When power fails, a pin catches this star and stops a robot joint's motor, which may still turn at 3,030 rpm. The star sits on a 25 mm shaft, centred by an O-ring that stands out to 25.7 mm, between a 28 mm ring and a 32 mm spring washer pressing with 380 N; ring and washer's stop are 3.3 mm apart and the washer needs 1.8 mm, and under a hard stop the star slips at up to 2.1 N m. Parallel to the shaft, the pin (6.94 mm across, top edge chamfered 0.3 mm) rises 29.5 mm from the axis, driven by 1.2 N on 4.4 g, and a 3 mm rod crosses the star's plane 32 mm from the axis. Yearly need: 9,000.

The number of arms is a balance between free turn and time for the pin to rise. Six arms leave 40° between catches, or 2.2 ms at full speed, in which the pin rises about 0.66 mm into the star. Eight would leave 25° and 0.26 mm, which is only the pin's chamfer.

The arms end at 30 mm radius. That is past the pin's centre, so their straight flanks meet it, and 0.5 mm clear of the rod. While the star slips, the pin pushes with 2.1 N m / 27.9 mm = about 75 N. Arms tapering from 7 mm at the root to 3 mm then see about 70 MPa in bending. The first blow is far harder, as it must also stop the star's own spin. An arm meets the pin at 317 rad/s x 27.9 mm = 8.9 m/s with about 3 g behind it, and its stiffness is about 6 kN/mm. That makes 8.9 m/s x √(0.003 kg x 6,000,000 N/m) = about 1.2 kN, or 1,100 MPa. C45 at 50 HRC yields at about 1,400 MPa, so the arms should hold, but with little to spare, and unhardened they would bend. Stops from full speed must show that they neither bend nor crack before the star goes into series.

The gap leaves 1.5 mm of thickness, which suits blanking from C45 sheet, hardened to 50 HRC against the pin's blows. The bore is 25.3 mm and countersunk 0.4 mm on one side, to slide over the O-ring.

The part in CadQuery (millimetres):

```python
"""Large brake star."""

import math
import cadquery as cq

bearing = (25, 37, 7)
star = (17, 7)  # radius and width of an arm's root
solenoid_r, star_arms = 32, 6
STAR_T, STAR_TIP_W, STAR_PLAY, STAR_EDGE = 1.5, 3, 0.15, 0.4
STAR_OVERRUN, ROD_OFFSET = 0.5, 2.5  # outward from the pin's centre: to the star's tips, and to the axis of the solenoid's rod
journal = bearing[0] / 2
pin_r = solenoid_r - ROD_OFFSET


def sin(a):
    return math.sin(math.radians(a))


def cos(a):
    return math.cos(math.radians(a))


def polar(r, a, aside=0):
    return (r * cos(a) - aside * sin(a), r * sin(a) + aside * cos(a))


def star_outline():
    """Corners of the brake star, each with its radius. The hub is light; the long tapered arms meet the pin with their straight flanks, and give under its blow."""
    (root, wide), tip = star, pin_r + STAR_OVERRUN
    arm = ((root, -wide / 2), (tip, -STAR_TIP_W / 2), (tip, STAR_TIP_W / 2), (root, wide / 2))
    return [(*polar(r, 360 * (k + 0.5) / star_arms, aside), 1) for k in range(star_arms) for r, aside in arm]


result = (
    cq.Workplane("XY")
    .polyline([p[:2] for p in star_outline()])
    .close()
    .extrude(STAR_T)
    .edges("|Z")
    .fillet(star_outline()[0][2])
    .faces("<Z")
    .workplane(origin=(0, 0, 0))  # the lead-in slides over the O-ring
    .cskHole(2 * (journal + STAR_PLAY), 2 * (journal + STAR_PLAY + STAR_EDGE), 90)
)
```
